A removable weather cover over a vehicle's wheel drive needs its outboard side wall. Measure x aft from the wheel axle, y outboard from the cover's middle, and z up from the underside of its floor. The cover's folded top and ends, in 2 mm aluminium, run from x = -115 to 330 and slope from 250 mm high in front to 238 mm behind; the wall is welded to their edges. Rivet nuts M5 in the floor's rim sit at x = -62 and 220, z = 18, with their faces at y = 130. A gearbox inside reaches y = 114 up to z = 169, and is moved up by as much as 17 mm to tighten its chain as that wears. Brush and boots knock against the wall, and two people lift the cover off by hand. 50 a year.

I match the cover's material, 2 mm 5052 aluminium, so that it welds to it and stays light to lift.

The wall stands upright to z = 98, with its inner face on the nuts at y = 130, then leans in by 8°. The one bend stiffens a panel 445 mm long without any added rib. The gearbox sets the lean: with a worn chain it stands up to z = 186, and there the inner face is still at y = 117.6, which leaves 3.6 mm to its corner, taken as sharp. A bend 1° too far takes 1.6 mm of that. A lean of 10° would leave 3.4 mm with a new chain, but less than 0.5 mm with a worn one: the same bend error, or a knock, would put the wall on the gearbox.

The cover's top and ends are cut for 10°, so I ask their designer to widen them to match, by nothing at the bend and up to 5.4 mm at the top, on both sides. The designers of the opposite wall and of both walls of the left wheel's cover are asked for 8° too: one top then still serves the left and the right wheel's cover.

The upper edge follows the sloping top, and the ends are flush with the cover's ends, so the seams can be ground smooth. The foot stops 1 mm above the underside of the floor. Two 5.5 mm holes take the screws. At 50 a year a laser-cut blank and a standard brake tool will do. The blank's cut edges are brushed to a 0.3 mm break before the bend, since hands lift the cover by them; the break isn't drawn.

The part in build123d (millimetres):

```python
"""Right middle cheek."""

import math
from itertools import combinations
from build123d import *

CLEAR = {3: 3.4, 4: 4.5, 5: 5.5, 6: 6.6, 8: 9, 10: 11, 12: 13.5, 16: 17.5}
SEAM = 0.25


def sin(a):
    return math.sin(math.radians(a))


def cos(a):
    return math.cos(math.radians(a))


def tan(a):
    return math.tan(math.radians(a))


def four(x, y):
    return [(-x, -y), (x, -y), (x, y), (-x, y)]


POD_HALF = 132
POD_T = 2
POD_FOOT = 1
POD_KNEE = 98
POD_LEAN = 8  # clears the gearbox at the top of its take-up, too
MIDDLE_POD = [(-115, POD_FOOT), (-115, 250), (330, 238), (330, POD_FOOT)]
POD_SCREW_Z = 18
FAN_AT = (230, 70)
FAN_SCREWS = four(52.5, 52.5)
GRILLE_D = 114
GRILLE_SLOT = 7
GRILLE_PITCH = 11
MIDDLE_SCREWS = (-62, 220)


def circles(plane, d, places=((0, 0),)):
    with BuildSketch(plane) as sketch:
        with Locations(*places):
            Circle(d / 2)
    return sketch.sketch


def folded(t, inward, base, *flanges):
    """Folded sheet with an inner radius of t. Panels are drawn to sharp corners on the outer skin, and a flange is
    (its parent's number, corners). Panels that meet without a bend are held back for a weld, whose bead is left out"""
    panels = [[Vector(*p) for p in corners] for corners in (base, *(f[1] for f in flanges))]

    def normal(panel):
        return sum(((a - panel[0]).cross(b - panel[0]) for a, b in zip(panel[1:], panel[2:])), Vector()).normalized()

    def into(panel, root, line):
        way = sum(panel, Vector()) / len(panel) - root
        return (way - line * way.dot(line)).normalized()

    def trimmed(panel, root, way, back):
        depths, kept = [(p - root).dot(way) - back for p in panel], []
        for p, q, a, b in zip(panel, panel[1:] + panel[:1], depths, depths[1:] + depths[:1]):
            kept += [p] * (a >= 0) + ([p + (q - p) * (a / (a - b))] if a * b < 0 else [])
        return kept

    normals = [normal(panels[0]) * math.copysign(1, normal(panels[0]).dot(Vector(inward)))]
    flats, bends = list(panels), []
    for k, (parent, _) in enumerate(flanges, 1):
        up = normals[parent]
        line = up.cross(normal(panels[k])).normalized()
        root = min(panels[k], key=lambda p: abs((p - panels[parent][0]).dot(up)))
        a, b = into(panels[parent], root, line), into(panels[k], root, line)
        angle, rises = (-a).get_angle(b), b.dot(up) > 0
        normals.append(up * cos(angle) + a * sin(angle) * (1 if rises else -1))
        back = (2 * t if rises else t) * tan(angle / 2)
        flats[parent], flats[k] = trimmed(flats[parent], root, a, back), trimmed(flats[k], root, b, back)
        bends.append((parent, k, root, a, b, back, angle, 2 * t if rises else -t))
    for i, j in combinations(range(len(panels)), 2):
        shared = [p for p in panels[i] if any((p - q).length < 1e-4 for q in panels[j])]
        if len(shared) == 2 and flanges[j - 1][0] != i:
            line, back = (shared[1] - shared[0]).normalized(), t * tan(normals[i].get_angle(normals[j]) / 2) + SEAM
            for k in (i, j):
                flats[k] = trimmed(flats[k], shared[0], into(panels[k], shared[0], line), back)
    solids = [Solid.extrude(Face(Wire.make_polygon(flat)), n * t) for flat, n in zip(flats, normals)]
    for parent, k, root, a, b, back, angle, centre in bends:
        line, up, start = b.cross(a).normalized(), normals[parent], root + a * back
        spans = [[(p - root).dot(line) for p in flats[i] if abs((p - root).dot(way) - back) < 1e-4] for i, way in ((parent, a), (k, b))]
        p, q = start + line * max(map(min, spans)), start + line * min(map(max, spans))
        solids.append(Solid.revolve(Face(Wire.make_polygon([p, q, q + up * t, p + up * t])), angle, Axis(start + up * centre, line)))
    return solids[0].fuse(*solids[1:]).clean()


def pod_half(z):
    return POD_HALF - max(z - POD_KNEE, 0) * tan(POD_LEAN)


def fan_face(side):
    """The outside of a cheek, at the middle of its fan."""
    x, up = FAN_AT
    return Plane((x, side * (POD_HALF - up * sin(POD_LEAN)), POD_KNEE + up * cos(POD_LEAN)), x_dir=(-side, 0, 0), z_dir=(0, side * cos(POD_LEAN), sin(POD_LEAN)))


outline = MIDDLE_POD
screws = MIDDLE_SCREWS
brow = 0
side = 1
vented = False

x0, x1 = outline[0][0] - brow, outline[-1][0]
crown = [(x - brow * (x < 0), z) for x, z in outline if z > POD_KNEE]
lower, upper = [(x0, POD_FOOT), (x0, POD_KNEE), (x1, POD_KNEE), (x1, POD_FOOT)], [(x0, POD_KNEE), *crown, (x1, POD_KNEE)]
with BuildPart() as cheek:
    add(folded(POD_T, (0, -side, 0), [(x, side * pod_half(z), z) for x, z in upper], (0, [(x, side * POD_HALF, z) for x, z in lower])))
    extrude(circles(Plane.XZ, CLEAR[5], [(x, POD_SCREW_Z) for x in screws]), -side * POD_HALF, mode=Mode.SUBTRACT)
    if vented:
        with BuildSketch(fan_face(side)):
            for v in ((k + 0.5) * GRILLE_PITCH for k in range(-5, 5)):
                with Locations((0, v)):
                    SlotOverall(round(math.sqrt(GRILLE_D ** 2 - 4 * v ** 2)), GRILLE_SLOT)
            with Locations(*FAN_SCREWS):
                Circle(CLEAR[4] / 2)
        extrude(amount=-POD_T, mode=Mode.SUBTRACT)

result = cheek.part
```
